- Rotating top of a small outrunner motor; it joins magnet ring, shaft and propeller. Datum: motor axis, z 0 under the motor's foot.
- Shaft: 2.025 mm where it is pressed in, above a 3 mm collar whose top is at z 9.2.
- Magnet ring: bore 16.4 H7, outside 17.6, top edge at z 10.2; the magnets in its bore, 14.4 across inside, reach up to z 9.05.
- Fixed parts below: bearing tube, 6.5 across, to z 8.8; coils to z 9.8 within radius 6.5; stator, 14 across, to z 8.8.
- Propeller: hub 8.8 across and 4 high, seated at z 12.4, held by two M2 × 6 screws 5 mm apart.
- Peak torque 20 mN m, thrust 1.8 N upward, 41,000 rpm loaded.
- The coils are cooled by air drawn through the motor.
- 20,000 needed yearly.

At 41,000 rpm the bore and the magnet ring's seat must share one axis. Both are therefore turned in one chucking, with the cone. Aluminium 6061-T6 keeps the rotor light and takes the M2 threads.

The spigot is 16.44 js7. In the 16.4 H7 ring it is 0.013 to 0.049 mm tight, and the ring's top meets a shoulder at z 10.2. The 2 mm bore is 0.025 mm tight on the shaft. A 3.2 mm boss reaches down to the collar, which fixes the bell's height, and a 0.3 mm chamfer leads the shaft in.

Between boss and spigot the underside is at z 10.1, 0.3 mm above the coils. Four curved windows, 2.7 mm wide, let air through between hub and rim. The two propeller threads run through 2.3 mm of metal, and the screws reach 2 mm into them.

CAD program (CadQuery, mm):

```python
"""Bell."""

import math
import cadquery as cq

TUBE_TOP = 8.8
RING_OD = 17.6
RING_ID = 16.4
RING_TOP = 10.2
COLLAR_T = 0.4
BELL_SPIGOT = TUBE_TOP + COLLAR_T
BELL_UNDER, BELL_RIM, BELL_TOP, BELL_HUB_D, BELL_BOSS_D = 10.1, 11, 12.4, 8.6, 3.2
SPIGOT_D, BORE_LEAD = RING_ID + 0.04, 0.3                                  # pressed into the flux ring
BELL_WINDOWS, WINDOW_R, WINDOW_W, WINDOW_SPAN = 4, 5.9, 2.7, 42
PROP_SCREWS = 5                     # T-mount: 1.5 bore, two M2 screws 5 apart


def turned(profile):
    """A profile of (radius, z), revolved about z."""
    return cq.Workplane("XZ").polyline(profile).close().revolve(360, (0, 0), (0, 1))


def polar(r, angle):
    """The point at radius r and an angle in degrees."""
    return r * math.cos(math.radians(angle)), r * math.sin(math.radians(angle))


spigot = SPIGOT_D / 2
bell = turned([(1 + BORE_LEAD, BELL_SPIGOT), (BELL_BOSS_D / 2, BELL_SPIGOT), (BELL_BOSS_D / 2, BELL_UNDER), (spigot - 0.8, BELL_UNDER),
               (spigot - 0.8, BELL_SPIGOT), (spigot - 0.15, BELL_SPIGOT), (spigot, BELL_SPIGOT + 0.15), (spigot, RING_TOP), (RING_OD / 2, RING_TOP),
               (RING_OD / 2, BELL_RIM), (BELL_HUB_D / 2, BELL_TOP), (1, BELL_TOP), (1, BELL_SPIGOT + BORE_LEAD)])

under = cq.Workplane("XY", origin=(0, 0, BELL_UNDER))
screws = under.pushPoints([(x * PROP_SCREWS / 2, 0) for x in (-1, 1)]).circle(1).extrude(BELL_TOP - BELL_UNDER)
bell = bell.cut(screws)

# one window, centred on +x, with round ends
half = WINDOW_SPAN / 2
inner, outer = WINDOW_R - WINDOW_W / 2, WINDOW_R + WINDOW_W / 2
end_x, end_y = polar(WINDOW_R, half)
tip_x, tip_y = polar(WINDOW_W / 2, half + 90)
window = (
    under.moveTo(*polar(outer, -half))
    .threePointArc((outer, 0), polar(outer, half))
    .threePointArc((end_x + tip_x, end_y + tip_y), polar(inner, half))
    .threePointArc((inner, 0), polar(inner, -half))
    .threePointArc((end_x + tip_x, -end_y - tip_y), polar(outer, -half))
    .close()
    .extrude(4)
)
for k in range(BELL_WINDOWS):
    bell = bell.cut(window.rotate((0, 0, 0), (0, 0, 1), 45 + 360 * k / BELL_WINDOWS))

result = bell
```
